A toothed lever lifts a patient's thumb on rollers inside a flat gear case. This part closes the case's open side against bedding, and guides the rollers on that side.

Origin at the thumb's joint: x toward the wrist, z up, depth from the case's rim. Two ball bearings, 7 mm in diameter, run at 36 mm radius and reach 3.1 mm past the rim, their axles 3.2 mm. At rest they stand 92° and 124° round from forward level, measured downward. They travel 45° forward, with 2° to spare at each end. Each presses with about 20 N at the overload trip, 85 N at stall.

The pinion's centre is at (-22.4, -50.2), its tip radius 15 mm. Three spigots, 5 mm in diameter and 1.5 high, stand at (-4.8, -27.1), (14.4, -44.2) and (-35.8, -63.7), bored for 2.5 mm tapping screws. The table is at z = -71. A frame strip fills x below -33 between z = -36 and -34. Twenty a year.

The cover and the curved track have to agree with each other, so I make them as one piece, printed in PA12 powder; twenty a year would not pay for a mould.

The plate is 5.2 mm thick. The track is sunk 3.6 mm into it, which clears the axle ends by 0.4 mm and leaves a 1.6 mm floor. At 7.3 mm wide it gives the bearings 0.3 mm of play, and its round ends lie 2° past the stroke. The track's walls are 2.4 mm thick. A roller's 85 N acts 2 mm above the floor; if 10 mm of wall share it, that is 85 × 2 / (10 × 2.4² / 6) = 18 MPa, against 42 or more for the nylon.

Three tight seats would fight each other over print tolerances. So the spigot above the track sits in a round 5.2 mm seat, and the farthest one in a slot that points at it and only stops rotation. The third has a free 6 mm seat. The plate is also hollowed over the pinion, to save material.

The part in OpenSCAD (millimetres):

```openscad
// Thumb guard. It shuts the gear case, and holds the outer track. The spigot above the track locates it, the farthest clocks it in a slot,
// and the third stands free in its seat. The thumb's joint is at x = 67.5, z = 71, and the case's rim at y = 59.8, with depth along +y.

$fn = 180;
eps = 0.01;

OVERRUN = 2;  // degrees from each end of a stroke to its stop
THUMB_X = 17.5;
THUMB_Y = 56;
THUMB_Z = 71;
THUMB_L = 50;  // from the band that holds the thumb to the thumb's joint
THUMB_RANGE = 45;  // degrees of lift
THUMB_JOINT = [THUMB_X + THUMB_L, THUMB_Z];
MODULE = 1.25;
ARC_TEETH = 66;
PINION_TEETH = 22;
MESH_ANGLE = 66;
TRACK_R = 36;
LEVER_T = 7;
LEVER_PLAY = 0.3;
ROLLER_ANGLES = [92, 124];
LEVER_DEPTH = 9;
ROLLER = [3, 7, 3];
ROLLER_PLAY = 0.3;
CASE_WALL = 1.2;
CASE_SIDE = 1.6;
TRACK_WALL = 2.4;
TRACK_DEPTH = 3.6;
GEAR_GAP = 0.6;
SPIGOT_D = 5;
SPIGOT_L = 1.5;
PILOT_PLAY = 0.2;
SEAT_D = SPIGOT_D + PILOT_PLAY;
WIDE_SEAT_D = 6;
GUARD_HOLE = 3.2;
ARC_LOBES = [[27.5, 80], [46.5, 108]];  // radius and angle of the guard's screws
PINION_LOBE = [19, 225];
GUARD_Y = THUMB_Y + LEVER_T / 2 + LEVER_PLAY;  // the face beside the lever
GUARD_FACE_Y = GUARD_Y + TRACK_DEPTH + CASE_SIDE;

function polar(point, length, angle) = point + length * [cos(angle), sin(angle)];

function heading(a, b) = atan2(b[1] - a[1], b[0] - a[0]);

function about_thumb(r, angle) = polar(THUMB_JOINT, r, 180 + angle);

// Root, pitch and tip.
function gear_radii(teeth) = [for (height = [-1.25, 0, 1]) MODULE * (teeth / 2 + height)];

function arc(centre, r, start, end, steps = $fn / 2) =
    [for (i = [0 : steps]) polar(centre, r, start + (end - start) * i / steps)];

ARC_ROOT = gear_radii(ARC_TEETH)[0];
ARC_PITCH = gear_radii(ARC_TEETH)[1];
ARC_TIP = gear_radii(ARC_TEETH)[2];
PINION_PITCH = gear_radii(PINION_TEETH)[1];
PINION_TIP = gear_radii(PINION_TEETH)[2];
ARC_INSIDE = ARC_ROOT - LEVER_DEPTH;
TRACK_W = ROLLER[1] + ROLLER_PLAY;
TRACK_ANGLES = [ROLLER_ANGLES[0] - THUMB_RANGE - OVERRUN, ROLLER_ANGLES[1] + OVERRUN];
PINION_AT = about_thumb(ARC_PITCH + PINION_PITCH, MESH_ANGLE);
GUARD_SCREWS = [
    for (lobe = ARC_LOBES) about_thumb(lobe[0], lobe[1]),
    polar(PINION_AT, PINION_LOBE[0], PINION_LOBE[1])
];

// A band about the thumb's joint, with round ends.
module arc_band(inside, outside, start, end) {
    middle = (inside + outside) / 2;
    r = (outside - inside) / 2;
    polygon(concat(
        arc(THUMB_JOINT, outside, 180 + start, 180 + end),
        arc(about_thumb(middle, end), r, 180 + end, 360 + end),
        arc(THUMB_JOINT, inside, 180 + end, 180 + start),
        arc(about_thumb(middle, start), r, start, 180 + start)
    ));
}

// The gear case from the side, with a lobe round each screw.
module case_outline(lobe_d) {
    start = TRACK_ANGLES[0];
    end = TRACK_ANGLES[1];
    reach = TRACK_W / 2 + TRACK_WALL;
    arc_band(TRACK_R - reach, TRACK_R + reach, start, end);
    arc_band(ARC_INSIDE - GEAR_GAP - CASE_WALL, ARC_TIP + GEAR_GAP + CASE_WALL, start + 1, end - 6);
    translate(PINION_AT) circle(PINION_TIP + GEAR_GAP + CASE_WALL);
    for (screw = GUARD_SCREWS)
        translate(screw) circle(lobe_d / 2);
}

// What is sunk into each side of the case: the track, whose ends stop the rollers, and the room beside the pinion.
module track_hollow() {
    short = ROLLER_PLAY / 2 / TRACK_R * 180 / PI;
    difference() {
        translate(PINION_AT) circle(PINION_TIP + GEAR_GAP);
        translate(THUMB_JOINT) circle(TRACK_R + TRACK_W / 2 + TRACK_WALL);
    }
    arc_band(TRACK_R - TRACK_W / 2, TRACK_R + TRACK_W / 2, TRACK_ANGLES[0] + short, TRACK_ANGLES[1] - short);
}

module slot(length, width) {
    hull()
        for (side = [-1, 1])
            translate([side * (length - width) / 2, 0]) circle(width / 2);
}

// A side view, extruded from y = from to y = to.
module side_extrude(from, to) {
    translate([0, to, 0]) rotate([90, 0, 0]) linear_extrude(to - from) children();
}

locating = GUARD_SCREWS[0];
free = GUARD_SCREWS[1];
clocking = GUARD_SCREWS[2];

difference() {
    side_extrude(GUARD_Y, GUARD_FACE_Y)
        case_outline(WIDE_SEAT_D + 2 * CASE_WALL);

    side_extrude(GUARD_Y - eps, GUARD_Y + TRACK_DEPTH)
        difference() {
            track_hollow();
            for (screw = GUARD_SCREWS)
                translate(screw) circle(WIDE_SEAT_D / 2 + CASE_WALL);
        }

    side_extrude(GUARD_Y - eps, GUARD_Y + SPIGOT_L + PILOT_PLAY) {
        translate(locating) circle(SEAT_D / 2);
        translate(clocking) rotate(heading(locating, clocking)) slot(WIDE_SEAT_D, SEAT_D);
        translate(free) circle(WIDE_SEAT_D / 2);
    }

    side_extrude(GUARD_Y - eps, GUARD_FACE_Y + eps)
        for (screw = GUARD_SCREWS)
            translate(screw) circle(GUARD_HOLE / 2);
}
```
